A toothed belt runs under the deck of a robot's base, from a motor to the lift screw, where a hand could reach it through a window. This part shuts in the motor's end and the open run. Distances are from the screw's axis toward the motor, and depths from the deck's underside.

- Belt and pulleys: 27 to 77 mm deep. The motor pulley is 83 mm across, at 451 mm. Over the screw's pulley the belt is 126 mm across.
- Another guard takes over at 67 mm.
- The belt passes a wall at 69 to 81 mm, through an opening 164 mm wide.
- Deck: M5 threads at 245 and 500 mm, 83 mm to each side.
- Screw heads 24 mm across hang from the deck at 177 mm, 84 mm to each side.
- It comes off for belt changes. No load but a knock.
- 100 a year.

The deck already covers the belt from above, so a trough is enough. It is laser-cut from 2 mm DC01 and folded: two sides, one end and two flanges that lie against the deck.

The inside is 132 mm wide, because the belt is at its widest near the screw. The floor's inner face is 81 mm below the deck, 4 mm under the pulleys. The closed end stands at 526 mm, past the motor pulley. The other end stays open and stops at 70 mm, inside the wall's opening and 3 mm short of the next guard.

The flanges run only from 230 to 515 mm. Carried on to the wall, they would hit the screw heads at 177 mm. The corners are left open with a small relief, so each fold can be made without tearing the next. Four M5 screws hold it.

The part in CadQuery (millimetres):

```python
"""Belt guard.

The origin is on the screw's axis at floor level, z up. The motor lies toward -x, and the deck's underside is at z = 352.
"""

import cadquery as cq

CLEARANCE = {3: 3.4, 4: 4.5, 5: 5.5, 6: 6.6, 8: 9, 10: 11, 12: 13.5, 16: 17.5, 20: 22}


def grid(us, vs):
    return [(u, v) for u in us for v in vs]


def both(v, middle=0):
    return (middle - v, middle + v)


DECK_Z, DECK_T = 372, 20
DECK_UNDER = DECK_Z - DECK_T
BRAKE_D = 126
BRAKE_PAD = BRAKE_D / 2 + 3
GUARD_T, GUARD_RELIEF = 2, 1  # two guards shut the belt in, one under the deck and one round the screw's pulley
GUARD_Y, GUARD_CORNER = BRAKE_PAD + GUARD_T, 2 * GUARD_T + GUARD_RELIEF
TROUGH_X, TROUGH_Z, TROUGH_FLANGE = (-526, -70), 269, ((-515, -230), 94)
TROUGH_SPOTS = grid((-500, -245), both(83))

(x0, x1), (ears, reach), t = TROUGH_X, TROUGH_FLANGE, GUARD_T
side, rim = x0 + GUARD_CORNER, DECK_UNDER - GUARD_CORNER
bend = 2 * t  # outer radius of a fold; the inner radius is t

# floor and side walls
trough = (
    cq.Workplane("YZ", origin=(side, 0, 0))
    .moveTo(-GUARD_Y, rim)
    .vLineTo(TROUGH_Z + bend)
    .tangentArcPoint((bend, -bend))
    .hLineTo(GUARD_Y - bend)
    .tangentArcPoint((bend, bend))
    .vLineTo(rim)
    .hLineTo(GUARD_Y - t)
    .vLineTo(TROUGH_Z + bend)
    .tangentArcPoint((-t, -t))
    .hLineTo(-GUARD_Y + bend)
    .tangentArcPoint((-t, t))
    .vLineTo(rim)
    .close()
    .extrude(x1 - side)
)

# end wall, folded up from the floor
end = (
    cq.Workplane("XZ")
    .moveTo(side, TROUGH_Z)
    .hLineTo(x0 + bend)
    .tangentArcPoint((-bend, bend))
    .vLineTo(rim)
    .hLineTo(x0 + t)
    .vLineTo(TROUGH_Z + bend)
    .tangentArcPoint((t, -t))
    .hLineTo(side)
    .close()
    .extrude(GUARD_Y - GUARD_CORNER, both=True)
)

# flanges under the deck
flange = (
    cq.Workplane("YZ", origin=(ears[0], 0, 0))
    .moveTo(BRAKE_PAD, rim)
    .vLineTo(DECK_UNDER - bend)
    .tangentArcPoint((bend, bend))
    .hLineTo(reach)
    .vLineTo(DECK_UNDER - t)
    .hLineTo(BRAKE_PAD + bend)
    .tangentArcPoint((-t, -t))
    .vLineTo(rim)
    .close()
    .extrude(ears[1] - ears[0])
)

holes = (
    cq.Workplane("XY", origin=(0, 0, DECK_UNDER - t))
    .pushPoints(TROUGH_SPOTS)
    .circle(CLEARANCE[5] / 2)
    .extrude(t)
)

guard = trough.union(end).union(flange).union(flange.mirror("XZ")).cut(holes)

result = guard
```
